- Holds the outer ring of a spindle's front bearing in the body of a dividing head, and keeps coolant and chips out of it.
- Distances are measured forward from the tilt axis, on the spindle's axis.
- Body: flat face at 36 mm, with an 85 mm bore going in to 22 mm. Behind the bore is a 92 mm room, where the worm reaches forward to 17 mm. Three M5 threads on a 97 mm circle.
- Bearing ring: 75 mm outside, from 37.5 to 22 mm. Preload pushes it rearward. The rollers' cage needs a 64 mm opening behind it.
- Spindle flange: 75 mm across, from 51 to 43 mm; it turns.
- Index plate: turns with the spindle. Its rear face is at 46 mm, with a recess of 83 mm going in to 51 mm.
- A sliding pin passes above, so stay within a radius of 57 mm.
- Load: 1,000 N at the jaws, 194 mm ahead. With the rear journal 58.5 mm behind, the bearing carries 1,000 × 252.5 / 90.5 = 2.8 kN.
- Yearly need: 600.

A 2.8 kN load has to pass from the bearing into the body without shifting the spindle. The holder is a stiff iron ring, sand-cast and then turned.

Its 84.97 mm register fits the body's bore and lies round nearly the whole bearing ring. The load crosses only 5 mm of iron, and the screws don't carry it. The seat is 74.98 mm, a light press for the ring. Behind it a shoulder 4 mm high and 4 mm thick takes the preload; its 67 mm opening clears the cage.

In front, a lip 3.5 mm thick stands between the spindle's flange and the recess in the index plate. It has a gap of 0.25 mm on each side. Chips would have to go in round the lip and back, through grease.

The 110 mm flange is 8 mm thick. The index plate turns only 2 mm in front of it, so the M5 heads are sunk 5 mm deep.

CAD program (build123d, mm):

```python
"""Bearing holder. z runs rearward along the spindle from the tilt axis, so places ahead of it are negative."""

from math import cos, radians, sin
from build123d import *

def polar(r, angle):
    return r * cos(radians(angle)), r * sin(radians(angle))


def ring_of(count, circle, z, start=0):
    return [(*polar(circle / 2, start + 360 * k / count), z) for k in range(count)]


FACE = -36
FLANGE_D, FLANGE_X = 75, -51
BEARING_OD = 75
BEARING_X = -42
BEARING_REAR = -22
CUP_SEAT = BEARING_OD - 0.02
HOLDER_D, HOLDER_FIT, HOLDER_LIP, HOLDER_PCD, HOLDER_FRONT, HOLDER_REAR = 110, 85, 67, 97, -44, -18
MAZE_D, MAZE_GAP, MAZE_X = 83, 0.25, FLANGE_X + 1  # labyrinth between flange, holder and index plate
DOWN = (0, 0, -1)


def facing(way, *points):
    return Locations(*[Plane(point, z_dir=way) for point in points])


def turned(*corners, mode=Mode.ADD):
    """Revolves a half section about z. A corner is (diameter, z), or (diameter, z, chamfer)."""
    with BuildSketch(Plane.XZ) as section:
        Polygon(*[(d / 2, z) for d, z, *_ in corners], align=None)
        for d, z, size in (corner for corner in corners if len(corner) == 3):
            chamfer(section.vertices().sort_by_distance((d / 2, z))[0], size)
    return revolve(section.sketch, Axis.Z, mode=mode)


mouth, lip, fit = FLANGE_D + 2 * MAZE_GAP, MAZE_D - 2 * MAZE_GAP, HOLDER_FIT - 0.03
with BuildPart() as holder:  # bearing and labyrinth are packed with grease for life
    turned((mouth, MAZE_X), (lip, MAZE_X, 0.5), (lip, HOLDER_FRONT),
           (HOLDER_D, HOLDER_FRONT, 0.5), (HOLDER_D, FACE), (fit, FACE),
           (fit, HOLDER_REAR, 1), (HOLDER_LIP, HOLDER_REAR), (HOLDER_LIP, BEARING_REAR), (CUP_SEAT, BEARING_REAR),
           (CUP_SEAT, BEARING_X + 4), (mouth, BEARING_X + 3))
    with facing(DOWN, *ring_of(3, HOLDER_PCD, HOLDER_FRONT)):
        CounterBoreHole(2.75, 4.75, 5)

result = holder.part
```
